- End plate of a spring drum that balances a robot's arm. Springs inside push it outward, and a pull rod passes through its middle.
- Datum: the drum's axis and its end face.
- Drum: 258 mm bore, four M12 threads on a 288 circle at 45°, 135°, 225° and 315°.
- Two 8 mm dowels stand 8 mm out of the drum, at radius 137, at 50.5° and 230.5°.
- Rod guide: a flanged bush, 55 mm outside, pressed in from the outer side. It must be centred to about 0.1 mm.
- Spring load: up to 39 kN, pulsing with each arm movement. It acts on rings of 220, 164 and 119 mm mean diameter, in shares of about 52, 31 and 17%.
- Indoors, dusty. The deburring drum takes plates up to 300 × 300 mm.
- Make 1,500 a year.

The springs try to bend the plate between its four screws, each of which holds 39 / 4 = 9.8 kN. Across the bore, half the load acts about 43 mm inside the screws: 19,500 × 43 / (236 × 16² / 6) = 83 MPa. In S355, 16 mm thick, that is about a quarter of yield, which suits a pulsing load.

The outline follows the load. Four rounded corners reach out round the screws, and the flats between them keep the plate to 291 × 291 mm, so it fits the deburring drum. Such a flat shape is laser cut.

A laser edge is too rough for a pressed bush, so the 55 mm hole is bored, with a lead-in on the outer side. The screw holes are 13.5 mm and would let the plate shift. Two reamed 8.1 mm holes over the dowels keep the rod's guide within 0.05 mm of centre.

One hazard stays with the plate. Even with the rod unpinned, the springs push on it with about 18 kN, and its four screws look like any others to whoever undoes them. So its outer face carries a yellow warning label, 100 × 50 mm, between the bush and a flat: springs under load, open only in a press. Centred 90 mm from the axis, the label lies clear of the bush, the dowels and the screw heads. It is printed polyester under a clear film, so that dust can be wiped off without wearing the print, and is stuck on after painting.

CAD program (CadQuery, mm):

```python
"""Front plate."""

import math
import cadquery as cq

LEAD = 0.8  # lead-in chamfer of seats
CLEAR = {3: 3.4, 4: 4.5, 5: 5.5, 6: 6.6, 8: 9, 10: 11, 12: 13.5, 16: 17.5}


def polar(r, angle):
    return r * math.cos(math.radians(angle)), r * math.sin(math.radians(angle))


DOWEL_D = 8
RING_COUNT, RING_CIRCLE, RING_M, RING_START = DRUM_RING = (4, 288, 12, 45)  # a ring of screws
FRONT_PLATE = 16
DRUM_DOWELS, DRUM_DOWEL_PLAY = [polar(137, RING_START + 5.5 + a) for a in (0, 180)], 0.1  # they centre the rod's guide
BUSH_D = 55
PLATE_SHAPE = [polar(r, RING_START + 90 * k + a) for k in range(4) for r, a in ((174, 0), (152, 28), (152, 62))]


def from_axis(edge):
    return math.hypot(edge.Center().x, edge.Center().y)


def make_front_plate():
    # After painting, a warning label of 100 x 50 is stuck on the outer face, z = FRONT_PLATE, centred 90 from the axis toward a flat
    blank = (
        cq.Workplane("XY")
        .polyline(PLATE_SHAPE)
        .close()
        .extrude(FRONT_PLATE)
        .edges("|Z")
        .filter(lambda e: from_axis(e) > 160)
        .fillet(26)
        .edges("|Z")
        .filter(lambda e: from_axis(e) < 160)
        .fillet(90)
    )
    return (
        blank.faces(">Z")
        .workplane(origin=(0, 0, FRONT_PLATE))
        .hole(BUSH_D)
        .edges(cq.selectors.NearestToPointSelector((0, 0, FRONT_PLATE)))
        .chamfer(LEAD)
        .faces(">Z")
        .workplane(origin=(0, 0, FRONT_PLATE))
        .polarArray(RING_CIRCLE / 2, RING_START, 360, RING_COUNT)
        .hole(CLEAR[RING_M])
        .faces(">Z")
        .workplane(origin=(0, 0, FRONT_PLATE))
        .pushPoints(DRUM_DOWELS)
        .hole(DOWEL_D + DRUM_DOWEL_PLAY)
    )


result = make_front_plate()
```
